- Carries one propeller motor beside the end of a drone's arm.
- Datum: the motor's axis, on the mounting face.
- Motor: foot 50 mm across, four M4 screws on a 36 mm circle at 45 degrees to the arm. A retainer 19 mm across stands 1.6 mm proud of the foot.
- Arm clamp: centred 56 mm inboard, 24 mm long and 40 mm wide. Four M3 bolts stand 6 mm inboard and outboard of its centre and 16 mm to each side; an M3 pin passes through the centre.
- Two 7 mm posts support the free end, 21 mm to each side of the axis.
- Motor wires drop past the outboard end, so nothing may reach beyond 30 mm there.
- Thrust 75 N along the axis, torque up to 3 N m.
- Two blades at up to 3,800 rpm shake it at 127 Hz; no resonance may lie in that range.
- 160 needed each year.

Stiffness sizes this plate, not strength. The clamp's edge is 44 mm from the motor's axis, so 75 N bends it by 3.3 N m. On a section 42 x 6 mm that is only 13 MPa.

The shaking at 127 Hz decides the thickness. I choose 6 mm of 6061-T6 and estimate the motor's lowest mode at 200 Hz, still to be tested. Stiffness falls with the cube of thickness, so a thinner plate soon brings the mode down into the blades' range.

The outline is a strap 42 mm wide that covers the clamp and runs into a 52 mm disc under the motor's foot. The disc also reaches the two posts and stays within the 30 mm outboard limit. Radii of 6 mm ease the corners where strap and disc meet. A 25 mm bore clears the retainer.

The laser cuts outline and bore. The screw holes, 4.5 and 3.4 mm, are drilled in a jig so that motor and clamp line up.

CAD program (build123d, mm):

```python
"""Motor plate. The origin is on the motor's axis, on the face that lies on the clamp; the motor's mounting face is z = 6, and the arm lies toward -x."""

import math
from build123d import *

M3_CLEAR, M4_CLEAR = 3.4, 4.5
WINDOW_R = 6
CLAMP_W = 40
CLAMP_BOLT = 16
MOUNT_L, MOUNT_MID, MOUNT_BOLTS = 24, -56, (-6, 6)
MOTOR_PLATE_T, MOTOR_PLATE_D, MOTOR_PLATE_BORE = 6, 52, 25
MOTOR_PCD = 36  # motor base: four M4


def sin(degrees):
    return math.sin(math.radians(degrees))


def cos(degrees):
    return math.cos(math.radians(degrees))


def polar(radius, degrees):
    return radius * cos(degrees), radius * sin(degrees)


def outline(corners):
    """A face through the corners (x, y) or (x, y, radius)."""
    with BuildSketch(mode=Mode.PRIVATE) as sketch:
        turning = sum(a[0] * b[1] - b[0] * a[1] for a, b in zip(corners, [*corners[1:], corners[0]]))
        Polygon(*[c[:2] for c in corners][::1 if turning > 0 else -1], align=None)
        for x, y, radius in (c for c in corners if len(c) > 2 and c[2]):
            fillet(sketch.vertices().sort_by_distance((x, y, 0))[0], radius)
    return sketch.sketch


def both_sides(half):
    """The corners of one side, followed by their mirror images across x."""
    return [*half, *[(c[0], -c[1], *c[2:]) for c in reversed(half) if c[1]]]


def motor_screws():
    return [polar(MOTOR_PCD / 2, 45 + 90 * k) for k in range(4)]


with BuildPart() as plate:
    with BuildSketch() as plan:
        add(outline(both_sides([(MOUNT_MID - MOUNT_L / 2, CLAMP_W / 2 + 1, 3), (0, CLAMP_W / 2 + 1)])))
        Circle(MOTOR_PLATE_D / 2)
        fillet([v for v in plan.vertices() if -MOTOR_PLATE_D / 2 < v.X < 0], WINDOW_R)
        Circle(MOTOR_PLATE_BORE / 2, mode=Mode.SUBTRACT)
        with Locations(*motor_screws()):
            Circle(M4_CLEAR / 2, mode=Mode.SUBTRACT)
        with Locations((MOUNT_MID, 0), *[(MOUNT_MID + u, s * CLAMP_BOLT) for u in MOUNT_BOLTS for s in (-1, 1)]):
            Circle(M3_CLEAR / 2, mode=Mode.SUBTRACT)
    extrude(amount=MOTOR_PLATE_T)

result = plate.part
```
